Behind the plastic skirt of a driverless carrier runs a steel guard bar that keeps a kicked skirt off the tyre. This part holds one end of that bar; 800 are needed a year.

Measure from the carrier's mid-plane, outward. The part is fixed in an 8 mm steel side wall whose inner face is at 232 mm. The bar's inner face must sit at 386 mm, 6 mm outside the tyre. The bar is 8 mm thick, has a countersunk hole for an M8 screw, and comes off whenever a tyre is changed.

A swinging arm passes over the front posts. At its lowest its underside comes to 12 mm above the post's axis.

Allow for 500 N inward, and for 200 N across the end when somebody rests a foot on the bar. Dry indoor use; the wall is painted after assembly.

A plain round post does this job: 154 mm of S355 bar, 18 mm in diameter, faced, chamfered and tapped on a lathe. It passes through the side wall and is welded there, flush with the inner face, so its length alone sets the bar at 386 mm.

The arm allows a radius of less than 12 mm. At 9 mm the post keeps 3 mm clear of it. The foot load decides the lower end: 200 N at 150 mm from the wall is 30 N m, which gives 52 MPa in an 18 mm section, low enough for a welded root. The inward push runs along the post and hardly counts.

The outer end has an M8 thread 18 mm deep. An M8 x 20 screw through the 8 mm bar reaches 12 mm into it, which stands up to repeated removal. The inner end has a 1 mm chamfer that leads it into the wall.

The part in FreeCAD (millimetres):

```python
"""Sill post. z is the distance from the robot's middle."""

import FreeCAD as App
import Part
from FreeCAD import Vector

LEAD_IN = 0.5  # chamfer on the outer end; the inner end has twice as much
PLATE = 8  # thickness of the side wall
WALL_X = 240
SILL_X = 386
SILL_POST_D = 18
SILL_THREAD = 18


def level(z):
    return Vector(0, 0, z)


def end_edges(s, z):
    """The edges of a round piece that lie around its end at z."""
    return [e for e in s.Edges if abs(e.CenterOfMass.z - z) < 1e-4]


post = Part.makeCylinder(SILL_POST_D / 2, SILL_X - (WALL_X - PLATE), level(WALL_X - PLATE))
post = post.makeChamfer(2 * LEAD_IN, end_edges(post, WALL_X - PLATE))
post = post.makeChamfer(LEAD_IN, end_edges(post, SILL_X))
post = post.cut(Part.makeCylinder(8 / 2, SILL_THREAD, level(SILL_X - SILL_THREAD)))

result = post
Part.show(result)
```
